A tracked carrier runs on pairs of road wheels, each pair on a plain 17 mm axle that must slide out when it is bent. This part holds the axle in a 40 mm square steel tube with 3 mm walls and a 24.2 mm hole through both side walls. From the tube's middle plane, the wheel bearings' inner rings begin at 40 mm on either side; they measure 17 mm inside and 24.4 mm outside, stand still, and are clamped against this part by the axle's end bolts. The bearings' middles lie at 48.75 mm. A stone under one wheel may put 3.34 kN on it alone. Mud and water reach it. The yearly need is 1,080.

The part is both a socket for the axle and the spacer between two bearings, so its length is fixed at 80 mm, end to end. I turn it from thick S355 tube, which welds well.

The outside is 24 mm: it slides into the 24.2 mm holes, and its end faces stay inside the 24.4 mm inner rings, so they can't rub on a seal or an outer ring. A collar 28 mm across and 4 mm thick stops it against one side of the tube. The welder therefore needs no gauge to centre it.

Welding shrinks and bends a bore. So the 17 mm bore is only reamed to H7 once the bush is in place, with a 0.5 mm lead-in at each end.

Outside the tube the bush is a cantilever. 3.34 kN × 28.75 mm gives 96 N m, and on a 24/17 mm ring that is 95 MPa, without counting the axle's help.

The model, in build123d:

```python
"""Axle bush. Welded into the rail and then reamed H7; its ends space the two wheels' bearings"""

from build123d import *

RAIL = 40
WHEEL_BEARING = (17, 40, 17.5)
WHEEL_IN = 34
WHEEL_SEAT = 6
BUSH_D, BUSH_END, BUSH_COLLAR = 24, WHEEL_IN + WHEEL_SEAT, (28, 4)  # the collar stops the bush on the rail for welding


def half_section(points):
    """A section through the Z axis, from (radius, z) points."""
    with BuildSketch(Plane.XZ) as section:
        with BuildLine():
            Polyline(*points, close=True)
        make_face()
    return section.sketch


BUSH_NOSE = [(BUSH_D / 2 - 0.5, -BUSH_END), (BUSH_D / 2, 0.5 - BUSH_END), (BUSH_D / 2, RAIL / 2), (BUSH_COLLAR[0] / 2, RAIL / 2)]
BUSH_TAIL = [(BUSH_D / 2 - 0.5, BUSH_END), (BUSH_D / 2, BUSH_END - 0.5), (BUSH_D / 2, RAIL / 2 + BUSH_COLLAR[1]), (BUSH_COLLAR[0] / 2, RAIL / 2 + BUSH_COLLAR[1])]
BUSH_MOUTH = [(WHEEL_BEARING[0] / 2 + 0.5, BUSH_END), (WHEEL_BEARING[0] / 2, BUSH_END - 0.5)]

with BuildPart() as bush:
    revolve(half_section([*BUSH_NOSE, *BUSH_TAIL[::-1], *BUSH_MOUTH, *[(r, -z) for r, z in BUSH_MOUTH[::-1]]]), Axis.Z)

result = bush.part
```
